The wrist of our small robot arm needs a piece to join the tilting servo's holder to the claw.

Take the tilt axis as datum, with the arm level.
- Holder: a level face 14.7 mm below the axis, with this part under it. Four M3 screws on a 14 mm circle, centred 21 mm ahead of the axis: two in line fore and aft, two abreast. The holder's front edge is 39.5 mm ahead of the axis.
- Claw: an upright flange whose rear face is 43.5 mm ahead of the axis. Two M3 screws, one above the other, 14 mm apart, centred 0.8 mm above the axis.

When the claw points down, this part swings past screw heads, so keep it within 47 mm of the axis. In a jam the jaw tips, 109 mm ahead of the flange, are pushed up or down with 6.4 N. Other kits will use the part too, with horns that have four M3 holes on the same 14 mm circle. Dry indoor use. Quantity: 10,000 a year.

Two faces at right angles, each with a few screws, make this an L with one bend. Stamping suits the number, and 5052-H32 takes the 2 mm inside radius in 2 mm sheet.

The long leg is 35 mm and the short one 30 mm, both 25 mm wide with half-round ends about their hole patterns. Each pattern is an 8 mm bore with four M3 holes on a 14 mm circle, so either leg also fits a servo horn.

The bend's 4 mm outside radius helps the swing: the corner's farthest point is 45.5 mm from the tilt axis, inside the 47 allowed.

I check the long leg at its first screw, 15.5 mm behind the claw's flange. The moment there is 6.4 × (109 + 15.5) = 797 N mm. The hole leaves 21.8 mm of width, so 797 / (21.8 × 2² / 6) = 55 MPa. Thinner sheet would save little weight and bend more.

The part in FreeCAD (millimetres):

```python
"""L bracket.

The origin is mid-width, where the two outer faces would meet without the bend's radius:
43.5 mm ahead of the tilt axis and 16.7 mm below it. y runs back along the long leg, z up the short one.
"""

import math

import FreeCAD as App
import Part
from FreeCAD import Vector

SHEET = 2
BEND = 2  # inside radius, one thickness
M3_HOLE = 3.2
CLUSTER_BORE = 8
CLUSTER_CIRCLE = 14  # the four M3 holes of the 25-tooth disc horn
L_BREADTH = 25
L_LONG = 35
L_SHORT = 30


def polar(radius, angle):
    return radius * math.cos(math.radians(angle)), radius * math.sin(math.radians(angle))


CLUSTER = [polar(CLUSTER_CIRCLE / 2, a) for a in (0, 90, 180, 270)]


def bend_arc(radius, start, end):
    """A quarter turn about the bend's axis, from one angle to the other."""
    centre = Vector(-L_BREADTH / 2, BEND + SHEET, BEND + SHEET)
    points = [centre + Vector(0, *polar(radius, a)) for a in (start, (start + end) / 2, end)]
    return Part.Arc(*points).toShape()


def cluster(bore=CLUSTER_BORE):
    """The hole pattern of both legs: a bore with four M3 holes round it."""
    holes = [Part.makeCylinder(bore / 2, SHEET)]
    holes += [Part.makeCylinder(M3_HOLE / 2, SHEET, Vector(x, y, 0)) for x, y in CLUSTER]
    return Part.makeCompound(holes)


t, end = SHEET, L_BREADTH / 2
long_leg = Part.makePolygon([
    Vector(-end, BEND + t, 0),
    Vector(-end, L_LONG - end, 0),
    Vector(-end, L_LONG - end, t),
    Vector(-end, BEND + t, t),
])
short_leg = Part.makePolygon([
    Vector(-end, t, BEND + t),
    Vector(-end, t, L_SHORT - end),
    Vector(-end, 0, L_SHORT - end),
    Vector(-end, 0, BEND + t),
])
section = Part.Wire(
    long_leg.Edges + [bend_arc(BEND, 270, 180)] + short_leg.Edges + [bend_arc(BEND + t, 180, 270)]
)
bracket = Part.Face(section).extrude(Vector(L_BREADTH, 0, 0))

holes = cluster()
half_disc = Part.makeCylinder(end, t, Vector(0, 0, 0), Vector(0, 0, 1), 180)
flat = App.Placement()
upright = App.Placement(Vector(0, t, 0), App.Rotation(Vector(1, 0, 0), 90))
for plane, leg in ((flat, L_LONG), (upright, L_SHORT)):
    place = (plane * App.Placement(Vector(0, leg - end, 0), App.Rotation())).toMatrix()
    bracket = bracket.fuse(half_disc.transformed(place)).removeSplitter()
    bracket = bracket.cut(holes.transformed(place))

result = bracket
Part.show(result)
```
